- Closes the lower end of a braked arm joint and covers the brake and the shaft's end. The joint hangs near a patient and is wiped daily.
- Datum: the housing's rim, with depth measured outwards from it.
- Housing: 102 mm outside, 88 mm bore, three M3 threads 7 mm deep on a 95 mm circle.
- What stands out of the housing:
  - brake body, 82 mm diameter, to 1 mm
  - its four screw heads, within 78.5 mm diameter, to 6 mm
  - the shaft's washer, 26 mm diameter, to 5.5 mm
  - the shaft's screw head, 13 mm diameter, to 13.5 mm
- No load but knocks. It comes off for service of the brake.
- 40 a year.

Everything here is round, and 40 a year don't pay for a die, so I turn the cap from 6061 bar and powder coat it.

The parts inside set its shape: wide at the rim, narrow at the end. The room inside is 84 mm across for the first 8 mm, which clears the brake by 1 mm all round and takes its screw heads. Then it tapers to 70 mm at a depth of 22 mm, 8.5 mm beyond the shaft's screw. The outside follows as a cone with a rounded end. The three screw pockets break out through the cone, and these notches take more care to wipe.

A 3 mm spigot, 0.2 mm smaller than the bore, centres the cap. I mask it from the powder, which at 0.06 to 0.1 mm a side would take up most or all of that gap. The three screws sit in deep pockets that leave 5 mm of metal under the heads, so ordinary M3 × 10 screws reach the housing although the cap is 26 mm long.

The part in build123d (millimetres):

```python
"""Joint cap. The housing's rim is z = 0; depth runs toward -z, and the spigot toward +z."""

import math
from build123d import *

DOWN = (0, 0, -1)
CUT = Mode.SUBTRACT
CLEAR = {2: 2.4, 2.5: 2.9, 3: 3.4, 4: 4.5, 5: 5.5, 6: 6.6, 8: 9, 10: 11, 12: 13}
CAP_HEAD = {2: 3.8, 2.5: 4.5, 3: 5.5, 4: 7, 5: 8.5, 6: 10, 8: 13, 10: 16, 12: 18}
LEAD = 0.5  # lead-in chamfer


def polar(radius, angle):
    return radius * math.cos(math.radians(angle)), radius * math.sin(math.radians(angle))


def ring(radius, count, first=0):
    return [polar(radius, first + 360 * k / count) for k in range(count)]


def level(spots, z):
    return [(x, y, z) for x, y in spots]


def facing(point, way):
    """A place at that point whose z axis points that way."""
    return Plane(origin=point, z_dir=way).location


def path(corners):
    """The closed wire through corners (x, y) or (x, y, radius)."""
    ends = []
    for before, corner, after in zip([corners[-1], *corners], corners, [*corners[1:], corners[0]]):
        p = Vector(corner[:2])
        u, v = (Vector(before[:2]) - p).normalized(), (Vector(after[:2]) - p).normalized()
        radius, half = corner[2] if len(corner) > 2 else 0, math.radians(u.get_angle(v)) / 2
        ends.append((p + u * (radius / math.tan(half)), p + (u + v).normalized() * (radius / math.sin(half) - radius), p + v * (radius / math.tan(half))) if radius else (p, None, p))
    edges = []
    for (start, middle, end), (following, _, _) in zip(ends, [*ends[1:], ends[0]]):
        if middle is not None:
            edges.append(Edge.make_three_point_arc(start, middle, end))
        if (following - end).length > 1e-6:
            edges.append(Edge.make_line(end, following))
    return Wire(edges)


class Contour(BaseSketchObject):
    """A polygon with rounded corners."""

    def __init__(self, corners, mode=Mode.ADD):
        face = Face(path(corners))
        super().__init__(face if face.normal_at().Z > 0 else -face, mode=mode)


def turn(profile, mode=Mode.ADD):
    """Revolves the profile (radius, z) about the z axis."""
    with BuildSketch(Plane.XZ) as section:
        Contour(profile)
    revolve(section.sketch, Axis.Z, mode=mode)


def sink(spots, way, profile):
    """Cuts a hole of that profile (radius, depth) at each spot of a face that looks that way."""
    tool = Solid.revolve(Face(Wire.make_polygon([(0, 0, -profile[0][1]), *((r, 0, -depth) for r, depth in profile)])), 360, Axis.Z)
    with Locations(*(facing(spot, way) for spot in spots)):
        add(tool, mode=CUT)


def counterbore(spots, way, screw, depth, head_depth, over=0):
    head = CAP_HEAD[screw] / 2 + 0.5
    sink(spots, way, [(head, -over), (head, head_depth), (CLEAR[screw] / 2, head_depth), (CLEAR[screw] / 2, depth), (0, depth)])


JOINT_D = 102
JOINT_CAVITY = 88
JOINT_CAP_LENGTH = 26
JOINT_CAP_SCREWS = ring(47.5, 3, 0)


def joint_cap_blank():
    spigot = JOINT_CAVITY / 2 - 0.1
    turn([(0, -JOINT_CAP_LENGTH), (38, -JOINT_CAP_LENGTH, 5), (JOINT_D / 2, -3), (JOINT_D / 2, 0), (spigot, 0), (spigot, 2.5), (spigot - LEAD, 3), (42, 3), (42, -8),
          (35, 4 - JOINT_CAP_LENGTH), (0, 4 - JOINT_CAP_LENGTH)])


with BuildPart() as cap:
    joint_cap_blank()
    counterbore(level(JOINT_CAP_SCREWS, -JOINT_CAP_LENGTH), DOWN, 3, JOINT_CAP_LENGTH, JOINT_CAP_LENGTH - 5)

result = cap.part
```
